Wooden body of an electric guitar, 300 a year. Datum: end of the scale on the centre line of the face; x to the treble side, y to the nut, in mm.
- Neck heel: 58 wide at y 170.5, narrowing toward the nut, 16 below the face. Four 4 mm screws from the back at x ±16, y 186 and 234.
- Bridge: two 9 mm knurled bushings, 16 long, at (−37.4, −5.1) and (37.4, −0.9).
- Vibrato lever: 68.5 wide, y −106 to −44.5, underside 8 deep. Stop its front end after 7 of drop. Below it, at y −56, a 24 mm spring (x 0) and a 15 mm socket (x 21.3) reach 37 deep.
- Pickups: 89 × 21, 15 deep, at y 40 and 128. The one at 128 is turned 7.3°, its treble end toward the bridge.
- Controls on a cover plate: 30 deep at (120, −85), 25 at (−61, 145).
- Wood screws: nine of 3 mm round the cover plate; six of 3.5 mm for the vibrato's plate, at (±17.3, −36), (±43, −83) and (±40.7, −108.5); one of 3.5 mm for each strap button, in the tail end at x 1.7 and in the back at (−52, 190).
- Strings pull 460 N.
- Weigh at least 0.5 kg less than a solid block.

The body must hold neck, bridge and vibrato firmly and still lose 0.5 kg. I rout it from a blank of joined mahogany boards, 42 mm thick. Two chambers 36 mm deep take out about 1 dm³, or 0.6 kg, and leave a 6 mm back. They stay either side of the centre, so about 10 mm of solid wood remains outside each bridge bushing. The bushing holes are 8.9 mm, for a press fit.

Every cavity opens to the front, and the cover plate closes the chambers, but for an f-shaped sound hole over the bass one. The neck pocket is 16 mm deep with 0.1 mm of play a side. Beside it the treble edge ends 2 mm thick, because a feather edge would chip. The vibrato's rout is 15 mm deep: the lever's underside starts 8 mm down, so the floor stops it after 7 mm. Wells of 28 and 20 mm diameter go on to 38 mm for spring and socket. Shallow routs join the pickups to the chambers for their wires. A moulded step, 5.5 mm wide and 3.5 mm high, frames the face.

The model, in CadQuery:

```python
"""Body."""

import math

import cadquery as cq

SCALE = 648
GUARD_PILOT = (2.1, 11)
VIBRATO_PILOT = (2.5, 22)
BUTTON_PILOT = (2.5, 22)
NECK_HOLE = 4.5
BODY_T = 42
BODY_OUTLINE = [(-36.5, 249, 4), (-50, 209.5, 60), (-116.5, 193.5, 4), (-181, -115, 50), (0, -177.9, 25), (207, -144.5, 35),
                (105, 162, 4), (50, 177.5, 85), (28, 226, 30), (28, 249, 8)]
STEP_W, STEP_H, COVE_R, BEAD_R, EDGE_R = 5.5, 3.5, 2, 1, 3
CHAMBER_DEPTH, ROUT_DEPTH, POCKET_DEPTH = 36, 22, 16
VIBRATO_DEPTH, WELL_DEPTH, SPRING_WELL, SOCKET_WELL = 15, 38, 28, 20  # the floor under the vibrato is the lever's stop
LIP_END = 220  # the treble side ends 2 mm thick at the neck, not in a feather edge
BASS_CHAMBER = [(-40, 157, 9), (-72, 157, 9), (-94, 110, 20), (-104, 38, 50), (-128, -45, 20), (-121, -88, 12), (-54, -108, 10),
                (-52, 8, 9), (-40, 26, 9)]
TREBLE_CHAMBER = [(52, 140, 9), (54, -118, 10), (134, -108, 10), (140, -80, 12), (106, 14, 20), (108, 54, 20), (70, 128, 9)]
EARTH_Y = -70  # channel for the vibrato's earth wire
NECK_SCREWS = [(x, y) for x in (-16, 16) for y in (186, 234)]
BUTTON_SEATS = [cq.Plane((1.7, -176.94, -BODY_T / 2), (1, 0, 0), (0, -1, 0)),
                cq.Plane((-52, 190, -BODY_T), (1, 0, 0), (0, 0, -1))]
GUARD_SCREWS = [(-83, 161), (-37, 186), (33.5, 160.5), (81.5, 124), (116, 19), (148, -100), (-2, -135), (-133, -78.5), (-112, 39)]
NUT_W, END_W, BOARD_END, END_R = 44.5, 58, 170.5, 4.5
BRIDGE = cq.Location((0, -3, 0), (0, 0, 1), 3.2)  # set back and slanted, so that each string intonates near the middle of its saddle's travel
POST_SPAN = 75
BUSHING_L = 16
BUSHING_HOLE = 8.9
VIBRATO = (0, -103, 0)
LEVER_W = 68.5
LEVER_L = 58.5
PLATE_SCREWS = [(s * x, y) for s in (-1, 1) for x, y in ((17.3, 67), (43, 20), (40.7, -5.5))]
SPRING_Y = 47
SOCKET_X = 21.3
PICKUPS = [cq.Location((-0.3, 128.3, 0), (0, 0, 1), -7.3), cq.Location((0, 40, 0))]


def rounded(corners, origin=(0, 0, 0)):
    """Closed outline through corners given as (x, y, radius)."""
    points = [cq.Vector(x, y, 0) for x, y, _ in corners]
    outline = cq.Workplane("XY", origin=origin)
    for i, (_, _, r) in enumerate(corners):
        corner = points[i]
        back = (points[i - 1] - corner).normalized()
        ahead = (points[(i + 1) % len(points)] - corner).normalized()
        half_angle = back.getAngle(ahead) / 2
        start = corner + back * (r / math.tan(half_angle))
        end = corner + ahead * (r / math.tan(half_angle))
        outline = outline.lineTo(start.x, start.y) if i else outline.moveTo(start.x, start.y)
        if r:
            middle = corner + (back + ahead).normalized() * (r / math.sin(half_angle) - r)
            outline = outline.threePointArc((middle.x, middle.y), (end.x, end.y))
    return outline.close()


def mirrored(half):
    return half + [(-x, y, r) for x, y, r in reversed(half) if x]


def pilot(places, d, depth):
    return places.circle(d / 2).extrude(-depth)


def neck_pocket(play=0.1):
    half = [(END_W / 2 + play, BOARD_END - play, END_R + play), (NUT_W / 2 + play, SCALE, 0)]
    lip = cq.Workplane("XY", origin=(0, LIP_END, 0)).rect(42, 40, centered=False).extrude(-POCKET_DEPTH)
    return rounded(mirrored(half)).extrude(-POCKET_DEPTH).union(lip)


def vibrato_window():
    half = [(LEVER_W / 2 + 1.75, -5, 5), (LEVER_W / 2 + 1.75, LEVER_L + 2, 16)]
    return rounded(mirrored(half), VIBRATO).extrude(-VIBRATO_DEPTH)


def body_face():
    """The raised face inside the moulded step."""
    return (
        rounded(BODY_OUTLINE, (0, 0, -STEP_H))
        .offset2D(-STEP_W - 1.5, "intersection")
        .offset2D(1.5)
        .extrude(STEP_H)
    )


def body_routs():
    """Room for the pickups and for the wires that run to the chambers"""
    routs = cq.Workplane("XY").center(45, EARTH_Y).slot2D(44, 9).extrude(-ROUT_DEPTH)
    for pickup, x, length in ((PICKUPS[0], 2, 130), (PICKUPS[1], 10, 112)):
        routs = routs.union(
            cq.Workplane(cq.Plane(pickup)).center(x, 0).rect(length, 26).extrude(-ROUT_DEPTH).edges("|Z").fillet(5)
        )
    return routs


def vibrato_well():
    """Room for the spring and the arm's socket"""
    spring = cq.Workplane("XY", origin=VIBRATO).center(0, SPRING_Y).circle(SPRING_WELL / 2).extrude(-WELL_DEPTH)
    socket = cq.Workplane("XY", origin=VIBRATO).center(SOCKET_X, SPRING_Y).circle(SOCKET_WELL / 2).extrude(-WELL_DEPTH)
    return spring.union(socket)


body = (
    rounded(BODY_OUTLINE, (0, 0, -BODY_T))
    .extrude(BODY_T - STEP_H)
    .faces("|Z").edges().fillet(EDGE_R)
    .union(body_face())
)
step = body.faces("|Z").faces(">Z[-2]").val()
body = body.newObject(step.innerWires()[0].Edges()).fillet(COVE_R)
body = body.faces(">Z").edges().fillet(BEAD_R)

body = (
    body.cut(neck_pocket())
    .cut(body_routs())
    .cut(rounded(BASS_CHAMBER).extrude(-CHAMBER_DEPTH))
    .cut(rounded(TREBLE_CHAMBER).extrude(-CHAMBER_DEPTH))
    .cut(vibrato_window())
    .cut(vibrato_well())
)

bridge_posts = cq.Workplane(cq.Plane(BRIDGE)).pushPoints([(-POST_SPAN / 2, 0), (POST_SPAN / 2, 0)])
body = (
    body.cut(bridge_posts.circle(BUSHING_HOLE / 2).extrude(-BUSHING_L))
    .cut(pilot(cq.Workplane("XY").pushPoints(GUARD_SCREWS), *GUARD_PILOT))
    .cut(pilot(cq.Workplane("XY", origin=VIBRATO).pushPoints(PLATE_SCREWS), *VIBRATO_PILOT))
    .cut(cq.Workplane("XY").pushPoints(NECK_SCREWS).circle(NECK_HOLE / 2).extrude(-BODY_T))
)
button_d, button_depth = BUTTON_PILOT
for seat in BUTTON_SEATS:
    body = body.cut(pilot(cq.Workplane(seat).workplane(offset=1), button_d, button_depth + 1))

result = body
```
